A small spotlight must shine at about 45 degrees toward the tip of a robot's tool, beside the camera, and this bracket holds it. Take the tool axis at the underside of the tool plate as datum. Two M3 screws come down through the plate 41 and 49 mm to the left and 17 mm to the rear, and reach 7.5 mm below it. The light has one M4 thread in a lug, 59.7 mm left and 20.3 mm down, with its face 12 mm to the rear; the camera fills the space from 20 mm left and up to 10 mm rear. The light weighs 35 g and is shaken at up to 100 m/s². We need 100 a year.

The load is small: 0.035 kg x 100 m/s² = 3.5 N. What matters is that the light stays where it was aimed, at little weight. The bracket is milled from 10 mm 6061 plate as a flat profile.

A flat head 24 mm long lies against the tool plate, with two M3 threads 10 mm deep for the screws' 7.5 mm. From there a band 16 mm wide follows a quarter circle of 50 mm outer radius, out and down. The light's 4.5 mm hole is in the middle of the band at 45 degrees. A single screw lets the light be turned to its aim before it is tightened.

A 6 mm radius fills the corner between head and arc. The band ends in a straight piece 12 mm long. Everything lies between 12 and 22 mm to the rear, clear of the camera.

The model, in CadQuery:

```python
"""Light arch."""

import math

import cadquery as cq

ARCH_R, ARCH_W, ARCH_T = 50, 16, 10
CLEAR = {3: 3.4, 4: 4.5, 5: 5.5, 6: 6.6, 8: 9, 10: 11}


def grid(xs, ys):
    return [(x, y) for x in xs for y in ys]


ARCH_X, ARCH_Y = -30, 12
ARCH_SCREWS = grid((ARCH_X - 19, ARCH_X - 11), [ARCH_Y + ARCH_T / 2])
DIAGONAL = math.sqrt(0.5)
LIGHT_AT = (-DIAGONAL * (ARCH_R - ARCH_W / 2), DIAGONAL * (ARCH_R - ARCH_W / 2))  # from the arch's centre


def make_light_arch():
    inner_r = ARCH_R - ARCH_W
    front = cq.Workplane("XZ", origin=(ARCH_X, ARCH_Y, -ARCH_R))
    return (
        front.moveTo(0, ARCH_R)
        .lineTo(-24, ARCH_R)
        .lineTo(-24, math.sqrt(ARCH_R**2 - 24**2))
        .threePointArc((-DIAGONAL * ARCH_R, DIAGONAL * ARCH_R), (-ARCH_R, 0))
        .lineTo(-ARCH_R, -12)
        .lineTo(-inner_r, -12)
        .lineTo(-inner_r, 0)
        .threePointArc((-DIAGONAL * inner_r, DIAGONAL * inner_r), (0, inner_r))
        .close()
        .extrude(-ARCH_T)
        .edges("|Y")
        .edges(cq.selectors.NearestToPointSelector((ARCH_X - 24, ARCH_Y + ARCH_T / 2, -6)))
        .fillet(6)
        # A thread is drawn at its major diameter.
        .copyWorkplane(cq.Workplane("XY"))
        .pushPoints(ARCH_SCREWS)
        .hole(3, 10)
        .copyWorkplane(front)
        .pushPoints([LIGHT_AT])
        .hole(CLEAR[4])
    )


result = make_light_arch()
```
